- Visible left panel on top of a robotic mower. It also hides the nut of a shell mount, so it must come off for service.
- Datum: x from the nose, y from the centreline (left negative). Depths are below the given body surface.
- It lies in a bed of the polypropylene shell, 2.6 mm deep, from x 48 to 615 and y −123 to −238, with a 0.6 mm gap round it.
- Fixing wells, 10 mm across and 20 deep, at (84, −180), (305, −222) and (585, −172). Holes in their floors, for 4.2 mm thread-forming screws, are reached from below; the end two are slots, ±1 mm along x.
- Windows at (249, −216), (254, −166) and (287, −204), in that order 8 × 8, 8 × 8 and 18 × 6 mm at their narrowest.
- No load but its own weight and a leaning hand.
- Full sun, rain, garden chemicals; must stay white.
- 20,000 a year.

A white panel in the sun all season points to ASA, which keeps its colour without paint. A double-curved face of this size is moulded.

The wall is 2.4 mm, which leaves 0.2 mm over the bed, so high spots don't lift the edges. The wells' holes are reached from below, so three bosses hang into the wells and take screws from there. They are 7.4 mm across at the foot. Their cores run up to 1.6 mm below the outer face and end along its slope, so the bosses aren't solid lumps. The core pins in the mould are keyed against turning for that.

The middle boss fixes the panel's place. The two end ones can creep along their slots as panel and shell warm differently over the 221 and 280 mm between screws.

Three short ribs, 1.4 mm thick at the root, drop into the windows. The edge leans by 1° so that the panel leaves the mould and drops into its bed.

Sink marks would show on the white face over thick roots: a visible face allows about 60 % of its wall, or 1.4 mm. The ribs keep to that; at 2 mm they would be 0.6 mm over. The bosses' walls are 2.3 mm thick where they meet the panel, as 1.4 mm would leave only 0.9 mm round the 4.2 mm thread. So the panel is thinned there instead: a groove 0.8 mm deep and about 2 mm wide runs round each boss in its underside, and the core runs up as far as the groove.

The middle boss stands on the steepest spot, about 43°. The largest ball that fits into its root is 2.9 mm across, against 2.8 mm for a 1.4 mm rib on the same slope. With the groove alone, and a core that ends flat 3.5 mm below the face, it would be 4.6 mm.

The part in CadQuery (millimetres):

```python
"""Left cover. z is the height above the lawn."""

import math
import cadquery as cq

DRAFT, FINE_DRAFT = 1, 0.6
LENGTH = 655
CROWN = (135, 231, 240, 306, 278, 200)  # height of the centre line
RIDGE_Y, RIDGE_FALL = 125, (10, 5, 4, 5)  # the top falls so far to the two ridges
FLANK_Y, FLANK = 235, (122, 168, 176, 205, 205, 165)  # height where the side covers end
HALF_WIDTH = (259, 259, 275, 262)
SIDE_LEAN = (0.10, 0.13, 0.27, 0.22)
SHOULDER = 26
NOSE_X, NOSE_R, NOSE_LEAN, NOSE_CORNER = 3, 540, 0.14, 180
TAIL_R, TAIL_CURL, TAIL_CORNER, TAIL_BLEND = 900, 205, 125, 40
ARCH_X, ARCH_Z, ARCH_FACE_R, ARCH_R, ARCH_EDGE_Y = 482, 104, 104, 132, 220
ARCH_LEAN, ARCH_CURL, ARCH_RISE = 0.045, 650, 0.14
CREASE_Z, CREASE_RISE, SKIRT_TUCK = 68, 0.032, 0.025  # the line below which the skirt tucks in
FAN_X, FAN_REACH, FAN_SECTIONS = 390, 100, 84  # the skin's sections fan out from a line near the mower's centreline
COVER_WALL = 2.4
BOSS_ROOF, GROOVE_D = 1.6, 12  # against sink marks the wall is thinned to this over each boss's core and in a groove round its root
SIDE_COVER = ((48, 133), (53, 125), (68, 124), (110, 127), (190, 129), (280, 131), (380, 131), (460, 130), (520, 128), (570, 124),
              (600, 123), (613, 127), (615, 140), (607, 170), (591, 197), (568, 212), (525, 216), (476, 215), (430, 214), (395, 220),
              (365, 230), (330, 236), (276, 238), (223, 237), (158, 232), (104, 218), (78, 198), (60, 168), (50, 145))
CLIP_WINDOWS = ((249, 216, 12, 12), (254, 166, 12, 12), (287, 204, 22, 10))  # x, y, length, width; the openings themselves are 3 to 4 smaller
WELL_DEPTH = 20
SIDE_SCREWS = ((84, 180), (305, 222), (585, 172))
BOSS_D = 8
PILOT = 3.4


def fair(values, x):
    """A Bezier curve over the mower's length."""
    n, t = len(values) - 1, x / LENGTH
    return sum(math.comb(n, k) * t**k * (1 - t) ** (n - k) * v for k, v in enumerate(values))


def blend(a, b, r):
    """The larger of two distances, with their corner rounded over r."""
    return max(a, b) + max(r - abs(a - b), 0) ** 3 / (6 * r * r)


def slope(degrees):
    return math.tan(math.radians(degrees))


def boss(x, y, d, z0, z1, draft=FINE_DRAFT):
    """A round of diameter d at z0 that narrows toward z1, above it, by its draft."""
    height = z1 - z0
    return cq.Workplane(obj=cq.Solid.makeCone(d / 2, d / 2 - height * slope(draft), height, cq.Vector(x, y, z0)))


def crease_z(x):
    return CREASE_Z + CREASE_RISE * x


def outside(x, y, z):
    """How far a point lies outside the skin: top, sides, nose, wheel arches and tail, blended into each other."""
    y, up, crown = abs(y), z - crease_z(x), fair(CROWN, x)
    dome = z - crown + fair(RIDGE_FALL, x) * (y / RIDGE_Y) ** 2
    flank = blend(y - RIDGE_Y + 15, 0, 30) / (FLANK_Y - RIDGE_Y + 15)
    fall = blend(crown - fair(FLANK, x) - fair(RIDGE_FALL, x) * (FLANK_Y / RIDGE_Y) ** 2, 0, 20)
    top = (dome + fall * flank**2) / math.hypot(1, fall * flank / 64, 0.3)
    side = y - fair(HALF_WIDTH, x)
    nose = NOSE_X + y * y / (2 * NOSE_R) + NOSE_LEAN * up - x
    body = blend(blend(side + 1.5 + fair(SIDE_LEAN, x) * up, nose, NOSE_CORNER), top, SHOULDER)
    radius = math.hypot(x - ARCH_X, max(z - ARCH_Z, 0))
    band = side + ARCH_LEAN * up + up * up / (2 * ARCH_CURL) + blend(radius - ARCH_FACE_R, 0, 12)
    arch = blend(blend(band, radius - ARCH_R - ARCH_RISE * (ARCH_EDGE_Y - y), 10), dome + 6 * blend(1 - 2 * flank, 0, 1), 10)
    joined = -blend(-body, -arch, 6 + 0.8 * blend(FLANK_Y + 10 - y, 0, 20) * min(1, y / FLANK_Y) ** 3)
    tail = (x - LENGTH + y * y / (2 * TAIL_R) + 0.03 * up + up * up / (2 * TAIL_CURL)) / math.hypot(1, up / TAIL_CURL)
    return blend(joined, tail, TAIL_BLEND + (TAIL_CORNER - TAIL_BLEND) / (1 + (up / 90) ** 4))


def on_skin(start, way, reach=420):
    """Where a line from inside leaves the skin, and the skin's normal there."""
    near, far = 0, reach
    for _ in range(18):
        mid = (near + far) / 2
        near, far = (mid, far) if outside(*(s + mid * w for s, w in zip(start, way))) < 0 else (near, mid)
    x, y, z = (s + near * w for s, w in zip(start, way))
    e = 0.5
    return cq.Vector(x, y, z), cq.Vector(outside(x + e, y, z) - outside(x - e, y, z), outside(x, y + e, z) - outside(x, y - e, z),
                                         outside(x, y, z + e) - outside(x, y, z - e)).normalized()


def skin_z(x, y):
    return round(on_skin((x, y, crease_z(x)), (0, 0, 1))[0].z)


def fan(count=34):
    """Upright sections from the crease up over the shoulder, their points closest where the skin turns most."""
    sections = []
    for k in range(FAN_SECTIONS + 1):
        turn = math.pi * (k / FAN_SECTIONS + 0.07 * math.sin(2 * math.pi * k / FAN_SECTIONS))
        dx, dy = -math.cos(turn), round(math.sin(turn), 12)
        x = FAN_X + (FAN_REACH + 35) * dx
        start, low = (x, 35 * dy, crease_z(x)), math.atan(CREASE_RISE * dx)

        def point(share):
            rise = low + (math.pi / 2 - low) * share
            return on_skin(start, (dx * math.cos(rise), dy * math.cos(rise), math.sin(rise)))

        fine = [point(i / 70) for i in range(71)]
        run = [0]
        for (p, n), (q, m) in zip(fine, fine[1:]):
            run.append(run[-1] + (q - p).Length + 45 * (m - n).Length)
        section = []
        for j in range(count + 1):
            s = run[-1] * j / count
            i = min(sum(r <= s for r in run), 70) - 1
            section.append(point((i + (s - run[i]) / (run[i + 1] - run[i])) / 70))
        sections.append(section)
    return sections


SECTIONS = fan()


def skin(depth=0):
    """The half at positive y of all that lies deeper than depth under the skin, but for the middle of the mower's top."""
    wires = []
    for section in SECTIONS:
        points = [p - n * depth for p, n in section[: len(section) - (depth == 0)]]
        outward = cq.Vector(section[0][1].x, section[0][1].y, 0).normalized()
        floor = 44 - 2 * depth
        hem = points[0] + (outward * (slope(FINE_DRAFT) if depth else -SKIRT_TUCK) - cq.Vector(0, 0, 1)) * (points[0].z - floor)
        core = cq.Vector(points[-1].x, points[-1].y, floor) - outward * (2 * depth)
        wires.append(cq.Wire.assembleEdges([cq.Edge.makeSpline(points, parameters=[float(i) for i in range(len(points))]),
                                            cq.Edge.makeLine(points[-1], core), cq.Edge.makeLine(core, hem),
                                            cq.Edge.makeLine(hem, points[0])]))
    return cq.Solid.makeLoft(wires)


def panel(points, draft=DRAFT):
    """A smooth counterclockwise plan outline as an upright body that widens toward the top."""
    line = cq.Edge.makeSpline([cq.Vector(x, y, 0) for x, y in points], periodic=True)
    spots = [(line.positionAt(t), line.tangentAt(t)) for t in ((k + 2) % 128 / 128 for k in range(129))]
    rims = []
    for z in (112, 280):
        rim = [p + t.cross(cq.Vector(0, 0, 1)) * ((z - 210) * slope(draft)) + cq.Vector(0, 0, z) for p, t in spots]
        rims.append(cq.Wire.assembleEdges([cq.Edge.makeSpline(rim[k : k + 5], tangents=[spots[k][1], spots[k + 4][1]])
                                           for k in range(0, 128, 4)]))
    return cq.Solid.makeLoft(rims, True)


def cover_boss(x, y, floor):
    """A boss that hangs from a cover into one of the shell's wells."""
    return (
        boss(x, y, BOSS_D - 0.6, floor, skin_z(x, y) + 10, -FINE_DRAFT)
        .cut(boss(x, y, PILOT + 0.1, floor, skin_z(x, y) + 11))  # the panel's wall closes it
    )


def side_cover_stock():
    """What the skin cuts the side cover from: its plan above its underside, with its bosses and ribs."""
    stock = cq.Workplane(obj=panel(SIDE_COVER)).cut(cq.Workplane(obj=skin(COVER_WALL)))
    roof = cq.Workplane(obj=skin(BOSS_ROOF))
    for x, y in SIDE_SCREWS:  # the boss fills the middle of each round, and a groove is left
        floor = skin_z(x, y) - WELL_DEPTH
        stock = stock.cut(boss(x, y, GROOVE_D, floor, floor + 30).intersect(roof))
    for x, y in SIDE_SCREWS:
        stock = stock.union(cover_boss(x, y, skin_z(x, y) - WELL_DEPTH))
    # The ribs are 1.4 thick where they meet the wall
    for x, y, length, _ in CLIP_WINDOWS:
        rib = cq.Workplane("XY", origin=(x, y, skin_z(x, y) + 8)).rect(length - 5, 1.6).extrude(-22, taper=FINE_DRAFT)
        stock = stock.union(rib)
    return stock


def make_right_cover():
    return cq.Workplane(obj=skin()).intersect(side_cover_stock())


result = make_right_cover().mirror("XZ")
```
